A drill chuck's user spins this outer grip with up to 3 N·m, often with oily hands, to open and close the jaws, and it also binds a two-piece nut into one ring and shields the mechanism from swarf. With the chuck's nose face as datum, the nut offers a 40.37 mm seat from a 42.3 mm ledge at 27.4 mm back to 35.4 mm; behind it are a 36 mm flange, jaw tails that reach 19.4 mm from the axis and 54.6 mm back when open, and a 19 mm body tail that passes out through the rear. It goes on from the rear, must end before the drill's housing at 58 mm, may be 48 mm across, and is needed 100,000 times a year.

A thin cup with a hole in its floor does all three jobs. Bar stock would mostly become chips, so I draw it from 1.2 mm S355 sheet, pierce it and blacken it.

It is 42.5 mm across, 0.1 mm proud of the nut's ledge all round, and ends at 56.5 mm. The inside leaves about 0.7 mm round the open jaws' tails, and 0.4 mm at the rounded rear corner. The 19.3 mm rear hole runs round the body's tail with 0.15 mm a side and keeps swarf out, though it does not seal.

The mouth is bored to 40.3 mm for a press fit of up to 0.07 mm. That stretches the wall to 0.07 / 40.3 × 205,000 = 356 MPa, right at nominal yield, which I accept for a firm hold on both halves.

Two bands of rolled diamond knurl, 5.4 mm wide and 0.2 mm deep, give oily fingers a grip.

The part in build123d (millimetres):

```python
"""Sleeve."""

from math import pi, radians, tan
from build123d import *

EDGE = 0.3
TAIL_D = 19
SEAM_Z = 27.4
SEAT_D = 40.3
SLEEVE_D, SLEEVE_Z, WALL, CORNER_R = 42.5, 56.5, 1.2, 2.6
BANDS, DIAMONDS, ROWS, ROW = (34.6, 47.6), 120, 7, 0.9  # two bands of rolled diamond knurl
KNURL_DEPTH, KNURL_ANGLE, KNURL_TIP = 0.2, 120, 0.1
SEAT_L, TAIL_PLAY = 9, 0.3
BAND_W = (ROWS - 1) * ROW
BASE = (Align.CENTER, Align.CENTER, Align.MIN)

root, aspect = SLEEVE_D / 2 - KNURL_DEPTH, pi * SLEEVE_D / (2 * ROW * DIAMONDS)
with BuildPart() as diamond:
    for r in (root - 0.01, SLEEVE_D / 2):
        long = ROW - KNURL_TIP / 2 - (r - root) * tan(radians(KNURL_ANGLE / 2))
        with BuildSketch(Plane.YZ.offset(r)):
            Polygon((long * aspect, 0), (0, long), (-long * aspect, 0), (0, -long))
    loft(ruled=True)
with BuildPart() as column:  # one diamond of each row, staggered; those at a band's edges are halves
    with Locations(*[Rot(0, 0, k % 2 * 180 / DIAMONDS) * Pos(0, 0, k * ROW) for k in range(ROWS)]):
        add(diamond.part)
    Box(2 * SLEEVE_D, SLEEVE_D, BAND_W, align=BASE, mode=Mode.INTERSECT)
with BuildPart() as sleeve:
    with Locations((0, 0, SEAM_Z)):
        Cylinder(SLEEVE_D / 2, SLEEVE_Z - SEAM_Z, align=BASE)
    fillet(sleeve.edges().sort_by(Axis.Z)[-1], CORNER_R)
    offset(amount=-WALL, openings=sleeve.faces().sort_by(Axis.Z)[0])
    with Locations((0, 0, SEAM_Z)):
        Cylinder(SEAT_D / 2, SEAT_L, align=BASE, mode=Mode.SUBTRACT)
    chamfer(sleeve.edges().group_by(Axis.Z)[0], EDGE)
    with Locations((0, 0, SLEEVE_Z)):
        Hole((TAIL_D + TAIL_PLAY) / 2)
    # knurled bands
    with BuildSketch(Plane.XZ), Locations(*[(root, z) for z in BANDS]):
        Rectangle(WALL, BAND_W, align=Align.MIN)
    revolve(axis=Axis.Z, mode=Mode.SUBTRACT)
    with Locations(*[(0, 0, z) for z in BANDS]), PolarLocations(0, DIAMONDS):
        add(column.part)

result = sleeve.part
```
